- Carries and turns the take-up reel of a taping machine, overhung.
- Datum: the reel's seat. In front go reels with 13.0 ±0.2 mm bore, up to 93 mm wide and 2.5 kg, then an 8 mm push-on collar.
- 0 to 8 mm behind: a drive flange, bore 12.7 mm, with a radial M4 screw.
- 9.3 to 17.3 mm: a 23 mm hole in the arm.
- 17.3 to 39.3 mm: two 6001 bearings (12 x 28 x 8, inner ring 17.1 mm outside) with a 6 mm spacer between. A second spacer follows.
- 45.3 to 61.3 mm: a felt clutch. Its discs have 12.35 mm D-holes, flat 5.2 mm from the axis, and must slide as the felt wears.
- 61.3 to 77.3 mm: the clutch spring, 57 N, set by an M8 washer and two thin nuts.
- Torque 0.5 N m, 38 rpm. Dry room. 150 a year.

Everything on this shaft slides on from one end or the other, so it steps down both ways from a 16 mm collar. That collar stops the drive flange in front and the first bearing behind. At 16 mm it touches only the bearing's inner ring.

I turn it from 303, because the front is handled at each reel change and stays uncoated.

The reel end is 12.66 mm, which enters the smallest bore, 12.8 mm. It is 102 mm long, for 93 mm of reel and 8 mm of collar. A small flat under the flange's screw stops the flange from turning.

The bearing seat is 12.01 mm, a light press. Behind it the shaft drops to 11.95 mm, so the bearings slide up to their seat. A flat 5 mm from the axis keys the clutch discs and lets them follow the wear. The end is threaded M8 for the spring's nuts.

The weakest section is the 11.5 mm relief beside the collar: 25 N x 64 mm / 149 mm³ = 11 MPa.

CAD program (CadQuery, mm):

```python
"""Reel arbor. For the 13 bore of an EIA-481 reel, which seats on z = 0; the seat of the 6001 bearings is m5."""

import cadquery as cq

FLAT = 0.5  # depth of the flat under a set screw
SLIP, CLOSE = 0.05, 0.04  # what a shaft is under its hole
RING_PRESS = 0.01
TAPE_W = 24
INDEX_BACK = 28
BEARING_W = 8
RELIEF_W = 1.5
REEL_GAP = 25.4
REEL_FLANGE = 2
REEL_W = REEL_GAP + 2 * REEL_FLANGE
REEL_BACK = (REEL_W - TAPE_W) / 2
ARM_T = 8
ARM_LAP_Y = INDEX_BACK - ARM_T
ARBOR_D = 12.7
ARBOR_L = 102
DRIVE_FLANGE_T = 8
SPINDLE_D = 12
SPINDLE_R, SPINDLE_FLAT = (SPINDLE_D - SLIP) / 2, 5  # the flat keys the clutch's discs
BRAKE_T = 2
FELT_T = 2
ARBOR_SHOULDER = 16
ARBOR_RELIEF = 11.5
RING_SPACER_L = 6
ARBOR_SEAT_L = 2 * BEARING_W + RING_SPACER_L
CLUTCH_W = 8
CLUTCH_Y = ARM_LAP_Y + ARBOR_SEAT_L + RING_SPACER_L + BRAKE_T + FELT_T + CLUTCH_W / 2  # the middle of the clutch
CLUTCH_ENDS = (CLUTCH_Y - CLUTCH_W / 2 - FELT_T - BRAKE_T, CLUTCH_Y + CLUTCH_W / 2 + FELT_T + BRAKE_T)
CLUTCH_SPRING_L = 16  # 57 N on two felts: the reel slips at 0.5 N m
CLUTCH_NUT_Y = CLUTCH_ENDS[1] + CLUTCH_SPRING_L
CLUTCH_THREAD, CLUTCH_RELIEF = (CLUTCH_NUT_Y - 5, CLUTCH_NUT_Y + 16), (6.2, 2.5)  # M8, from and to; its relief's diameter and width


def about(size, middle=0):
    return (middle - size / 2, middle + size / 2)


def block(xs, ys, zs):
    """A box between the given faces."""
    size = [b - a for a, b in (xs, ys, zs)]
    return cq.Workplane("XY", origin=(xs[0], ys[0], zs[0])).box(*size, centered=False)


def turned(start, *steps, edge):
    """A stepped round body along z from start; each step is (diameter, z of its end). edge chamfers both ends."""
    first, last = steps[0][0] / 2, steps[-1][0] / 2
    outline, z = [(0, start)], start
    for d, end in steps:
        outline += [(d / 2, z), (d / 2, end)]
        z = end
    outline[1:2] = [(first - edge, start), (first, start + edge)]
    outline[-1:] = [(last, z - edge), (last - edge, z), (0, z)]
    return cq.Workplane("XZ").polyline(outline).close().revolve(360, (0, 0, 0), (0, 1, 0))


def shaft_flat(d, zs):
    """What a flat on the +y side of a shaft along z takes away."""
    return block(about(d), (d / 2 - FLAT, d), zs)


def on_arbor(*ys):
    """Turns the machine's y, which runs backward from the tape's rear edge, into the arbor's z, which runs forward from the reel's seat."""
    return [REEL_BACK - y for y in ys]


neck, tail, shoulder, clutch = on_arbor(*CLUTCH_THREAD, ARM_LAP_Y, CLUTCH_ENDS[0])
arbor = (
    turned(
        tail,
        (8, neck - CLUTCH_RELIEF[1]),
        (CLUTCH_RELIEF[0], neck),
        (2 * SPINDLE_R, shoulder - ARBOR_SEAT_L),
        (SPINDLE_D + RING_PRESS, shoulder - RELIEF_W),
        (ARBOR_RELIEF, shoulder),
        (ARBOR_SHOULDER, -DRIVE_FLANGE_T),
        (ARBOR_D - CLOSE, ARBOR_L),
        edge=1,
    )
    .cut(shaft_flat(ARBOR_D, (1 - DRIVE_FLANGE_T, 0)))
    .cut(block(about(SPINDLE_D), (SPINDLE_FLAT, SPINDLE_D), (neck, clutch + 1)))  # keys the clutch's discs
)

result = arbor
```
